Please design the deck that carries the controller and payload of an indoor robot car. Datum: the car's centre, x to the rear, y across.

It rests on four M3 posts at (-27, ±15) and (4, ±15). Gearboxes end 2.75 mm below its underside. Wheels stand outside y ±45.5, and two posts of a higher deck rise at (34, ±15). That deck starts at x = 28.5, and its screw heads end 20.4 mm above this deck's underside.

It must take, in places that you choose:

- an Arduino Uno on 20 mm M3 posts, and a Raspberry Pi on its 58 x 49 mm pattern;
- a 9 g servo near the front end: opening 23 x 12.4 mm, M2 screws 27.5 mm apart;
- small sensors, strapped on;
- a ribbon from below, whose plug bundle measures 5.1 x 12.7 mm.

The payload is 5 N and may sit anywhere, even on the front tip. 3,000 a year.

Two controller patterns, a servo and a cable all want holes in one flat part. Laser-cut acrylic gives them without a tool, and insulates the boards.

The deck is 115 mm long, 60 wide at the front and about 72 at the rear, well inside the wheels. Both controllers share the area over the posts, so the deck takes only one at a time: the Uno's posts would stand inside the Pi's board. Their nearest holes keep about 2.5 mm of sheet between them. The Uno's USB socket reaches x = 34, over the higher deck; on 20 mm posts the board clears that deck's screw heads by 2.6 mm. A Pi with its USB sockets to the rear reaches about x = 46 and needs the same height. An 18.5 mm hole on the centreline passes the plug bundle, which is 13.7 mm across its corners.

The front overhangs the posts by 65 mm, and that settles the thickness. With 5 N on the tip, the section across the two sensor slots, 26 mm of remaining width, sees 5 x 47 = 235 N mm. At 3 mm that is 6 MPa, and the tip sags 1 to 2 mm.

The servo lies lengthwise. Its front screw hole leaves only 1.15 mm to the edge, so its screw must not be forced.

The part in CadQuery (millimetres):

```python
"""Front deck."""

import math
import cadquery as cq

M3_CLEAR = 3.3
DECK_T = 3
CABLE_HOLE_X, CABLE_HOLE_D = -1, 18.5
FRONT_POSTS = [(x, y) for x in (-27, 4) for y in (-15, 15)]
FRONT_DECK_OUTLINE = [(-92, 30, 9), (-22, 30, 20), (23, 38, 11), (23, 19, 2), (17, 11, 3)]
FRONT_DECK_SLOTS = [(-45, -12, 3, 17), (-45, 12, 3, 17)]
SERVO_X, SERVO_OPENING, SERVO_SCREWS, SERVO_HOLE_D = -76, (23, 12.4), 27.5, 2.2  # 9 g micro servo, on M2 screws
PI_X, PI_PATTERN, PI_HOLE_D = -9.3, (58, 49), 2.7  # Raspberry Pi mounting holes
UNO_CORNER = (27.5, 26.67)
UNO_HOLES = [(13.97, 2.54), (15.24, 50.8), (66.04, 7.62), (66.04, 35.56)]  # Arduino Uno mounting holes
UNO_POSTS = [(UNO_CORNER[0] - x, UNO_CORNER[1] - y) for x, y in UNO_HOLES]


def outline(corners):
    """A polygon from (x, y, corner radius)."""
    points, arcs = [cq.Vector(x, y) for x, y, _ in corners], []
    for k, (here, (_, _, radius)) in enumerate(zip(points, corners)):
        back, on = (points[k - 1] - here).normalized(), (points[(k + 1) % len(points)] - here).normalized()
        half = back.getAngle(on) / 2
        reach, bulge = radius / math.tan(half), radius / math.sin(half) - radius
        arcs.append((here + back * reach, here + (back + on).normalized() * bulge, here + on * reach))
    shape = cq.Workplane("XY").moveTo(arcs[-1][2].x, arcs[-1][2].y)
    for start, middle, end in arcs:
        shape = shape.lineTo(start.x, start.y).threePointArc((middle.x, middle.y), (end.x, end.y))
    return shape.close()


def both_sides(half):
    return [*half, *[(x, -y, r) for x, y, r in reversed(half)]]


def slots(shape, rows):
    for x, y, length, width in rows:
        shape = shape.pushPoints([(x, y)]).slot2D(
            max(length, width), min(length, width), 0 if length > width else 90
        )
    return shape


deck = (
    slots(outline(both_sides(FRONT_DECK_OUTLINE)), FRONT_DECK_SLOTS)
    .pushPoints([(CABLE_HOLE_X, 0)])
    .circle(CABLE_HOLE_D / 2)
    .pushPoints([(SERVO_X, 0)])
    .rect(*SERVO_OPENING)
    .pushPoints([(SERVO_X + side * SERVO_SCREWS / 2, 0) for side in (-1, 1)])
    .circle(SERVO_HOLE_D / 2)
    .pushPoints([(PI_X + i * PI_PATTERN[0] / 2, j * PI_PATTERN[1] / 2) for i in (-1, 1) for j in (-1, 1)])
    .circle(PI_HOLE_D / 2)
    .pushPoints(FRONT_POSTS + UNO_POSTS)
    .circle(M3_CLEAR / 2)
    .extrude(DECK_T)
)

result = deck
```
